Design the ring that holds two spindle bearings apart on their shaft. The spindle turns magnets past a probe, so it must run without play and without stiffness.

- Bearings: a matched angular-contact pair, 20 × 42 × 12 mm, back to back. Their inner rings are 27 mm outside; seals lie beyond.
- The facing sides of the bearings are 36 mm apart. A steel ring of that length separates the outer rings.
- The two lengths must agree within 0.002 mm, or the pair loses its built-in preload.
- Shaft: 20 mm ground journal. The part is slid on over an M20 × 1 thread, whose nut then clamps the bearings and this part against a shoulder.
- 30 rpm, 15 to 30 °C.
- Yearly need: 30.

What matters here is length, and only relative to the ring outside it. Holding 36 mm to a micrometre on its own would be costly. Instead both rings are turned slightly long and their ends ground in one pass. They come out equal whatever the exact figure, and from then on stay a pair.

Steel is chosen to match the outer ring. An aluminium spacer would grow about 0.004 mm more over a 10 K change, twice the allowed difference. A free-cutting grade is enough, since the part carries plain compression.

The bore is 20.1 mm, so it passes the thread and leaves the ground journal to locate the bearings. The outside is 26 mm, inside the 27 mm inner rings, so the seals stay free. This gives a wall of almost 3 mm. The edges are broken by 0.4 mm so that no burr can tilt a bearing.

The model, in OpenSCAD:

```openscad
// Inner spacer.

$fn = 96;

LEAD_IN = 0.4;  // chamfer at the ring's edges
SPINDLE_BEARING = [20, 42, 12];  // 7004, a pair back to back
SPINDLE_SPAN = 36;
INNER_SPACER_D = 26;

// The profile of a ring with broken edges.
function bush(bore, d, length, edge = LEAD_IN) =
    let (a = bore / 2, b = d / 2)
    [
        [a + edge, 0], [b - edge, 0], [b, edge], [b, length - edge],
        [b - edge, length], [a + edge, length], [a, length - edge], [a, edge]
    ];

// The profile, a list of [radius, z], turned about z.
module turned(profile) {
    rotate_extrude() polygon(profile);
}

INNER_SPACER = bush(SPINDLE_BEARING[0] + 0.1, INNER_SPACER_D, SPINDLE_SPAN);  // ground together with the ring between the outer rings, equal within 0.002, so the bearings keep their own preload

turned(INNER_SPACER);
```
